- Job: closes the rear end of a clamp's flat air cylinder, lets air in and out, and holds the buffer that stops the piston.
- Datum: rod axis, and z = 0 at the barrel's end face; +z into the barrel.
- Barrel: 103 x 51 mm outside; round-ended bore of 83 x 42 mm with a 0.8 mm chamfer.
- Four M5 screws pass through at x = ±46, y = ±19 and pull the cap on the barrel.
- Air: a G1/4 fitting enters from the +x edge.
- Buffer: a rubber ring 37.3 mm outside, 22 mm inside and 5 mm thick; it must stand 2 mm proud, toward the piston, of the cap's innermost face, which lies at z = 4.
- The fixture's mounting planes lie at y = ±26; the cap may touch them but not pass.
- Up to 8 bar inside. Weld shop. 1,000 a year.

A block 104 x 51 x 22 mm covers the barrel. At 52 mm it would, when centred, end level with both mounting planes, and the spigot's play would let it sit 0.1 mm past one of them, which is not allowed; 51 mm, as on the barrel, leaves 0.5 mm a side. The port sets the thickness: a G1/4 thread is 13.2 mm across and leaves 4.4 mm on each side, or 3.3 mm where the O-ring's groove crosses it. From it a 6 mm hole leads into the bore, outside the buffer.

A 4 mm spigot with 0.1 mm of play a side centres the cap in the barrel. The O-ring lies in a face groove round the spigot, 1.15 mm deep for a 1.5 mm cord, so the end faces meet metal to metal and the screws keep their pull. Pressure acts on the 3,590 mm² inside the ring, so each carries 0.8 x 3,590 / 4 = 720 N.

The buffer's seat is 3 mm deep and undercut as a dovetail, 36 mm at its mouth. The rubber snaps in and needs neither glue nor screw. The cap is milled from 6061 bar, ported in a jig and anodised.

CAD program (build123d, mm):

```python
"""Rear cap. Here z = 0 is its outer face, and the barrel's end face lies at z = 22; +z points into the barrel."""

import math
from build123d import *

EDGE = 0.4  # broken edges
LEAD = 0.5  # lead-in of the spigot
PIPE_D = 13.157
PIPE_DRILL = 11.8
OUTER_T, GUIDE_T, CORE_T = 8, 8, 10
INSIDE = CORE_T + GUIDE_T  # the clamp's body is a stack of plates; this is half of it, without the outermost
HALF = INSIDE + OUTER_T  # rod axis to a mounting plane
CAP_W = 104
CAP_IN = 0.5  # from a mounting plane in to the cap's broad side: more than the spigot's play
CAP_T = 22
CAP_R = 5
TIE_X = 46
TIE_Y = 19
TIE_CLEAR = 5.5
TIES = [(i * TIE_X, j * TIE_Y) for i in (-1, 1) for j in (-1, 1)]
BORE_L = 83
BORE_W = 42
SPIGOT_L, SPIGOT_PLAY = 4, 0.1
SPIGOT_FACE = CAP_T + SPIGOT_L
RING_OUT = 2.2
RING_W = 2
RING_DEEP = 1.15
PORT_THREAD, PORT_DRILLED, AIR_X, AIR_D = 12, 26, 29, 6  # G1/4 port on the +x edge
BUMPER_D = 36
BUMPER_SEAT = 3
DOVETAIL = 76
BUMPER_GRIP = (BUMPER_SEAT - EDGE) / math.tan(math.radians(DOVETAIL))


def outline(corners):
    """A polygon through (x, y, radius) corners."""
    with BuildSketch() as sketch:
        Polygon(*[corner[:2] for corner in corners], align=None)
        for x, y, radius in corners:
            if radius:
                fillet(sketch.vertices().sort_by_distance((x, y, 0))[0], radius)
    return sketch.sketch


def turned(profile):
    """A solid of revolution about z through (radius, z) points; a third number rounds that corner."""
    section = outline([(*corner, 0)[:3] for corner in profile])
    with BuildPart() as part:
        with BuildSketch(Plane.XZ):
            add(section)
        revolve(axis=Axis.Z)
    return part.part


def through(d, depth, lead=LEAD, lead_out=LEAD):
    """A through hole from z = 0 downward, with chamfered mouths."""
    r = d / 2
    top = [(r + lead, 0), (r, -lead)] if lead else [(r, 0)]
    bottom = [(r, lead_out - depth), (r + lead_out, -depth)] if lead_out else [(r, -depth)]
    return turned([(0, 0), *top, *bottom, (0, -depth)])


def blind(d, drill, deep, drilled, lead=EDGE):
    """A tapped or reamed hole from z = 0 downward, which ends in the drill's point."""
    point = drill / 2 / math.tan(math.radians(70))
    top = [(d / 2 + lead, 0), (d / 2, -lead)] if lead else [(d / 2, 0)]
    return turned([(0, 0), *top, (d / 2, -deep), (drill / 2, -deep), (drill / 2, -drilled), (0, -drilled - point)])


def oval(grow=0.0):
    """The cylinder's bore, larger by grow a side."""
    with BuildSketch() as sketch:
        SlotOverall(BORE_L + 2 * grow, BORE_W + 2 * grow)
    return sketch.sketch


def oval_band(inner, outer):
    with BuildSketch() as sketch:
        add(oval(outer))
        add(oval(inner), mode=Mode.SUBTRACT)
    return sketch.sketch


def rim_edges(part, end):
    """The outer edges of a part's lowest (0) or highest (-1) face."""
    return part.faces().sort_by(Axis.Z)[end].outer_wire().edges()


def cap_outline():
    with BuildSketch() as sketch:
        RectangleRounded(CAP_W, 2 * (HALF - CAP_IN), CAP_R)
    return sketch.sketch


def cap():
    """The block with its spigot, ring groove, port and air way."""
    with BuildPart() as block:
        extrude(cap_outline(), CAP_T)
        chamfer(rim_edges(block, 0) + rim_edges(block, -1), EDGE)
        extrude(oval(-SPIGOT_PLAY), SPIGOT_FACE)
        chamfer(rim_edges(block, -1), LEAD)
        with BuildSketch(Plane.XY.offset(CAP_T)):
            add(oval_band(RING_OUT - RING_W / 2, RING_OUT + RING_W / 2))
        extrude(amount=-RING_DEEP, mode=Mode.SUBTRACT)
        with Locations((AIR_X, 0, SPIGOT_FACE)):
            add(through(AIR_D, SPIGOT_FACE - CAP_T / 2, 0, 0), mode=Mode.SUBTRACT)
        with Locations(Location((CAP_W / 2, 0, CAP_T / 2), (0, 90, 0))):
            add(blind(PIPE_D, PIPE_DRILL, PORT_THREAD, PORT_DRILLED), mode=Mode.SUBTRACT)
    return block.part


seat = BUMPER_D / 2
with BuildPart() as part:
    add(cap())
    with Locations((0, 0, SPIGOT_FACE)):
        add(turned([(0, 0), (seat + EDGE, 0), (seat, -EDGE), (seat + BUMPER_GRIP, -BUMPER_SEAT), (0, -BUMPER_SEAT)]), mode=Mode.SUBTRACT)
    with Locations(*[(x, y, CAP_T) for x, y in TIES]):
        add(through(TIE_CLEAR, CAP_T, 0, 0.2), mode=Mode.SUBTRACT)

result = part.part
```
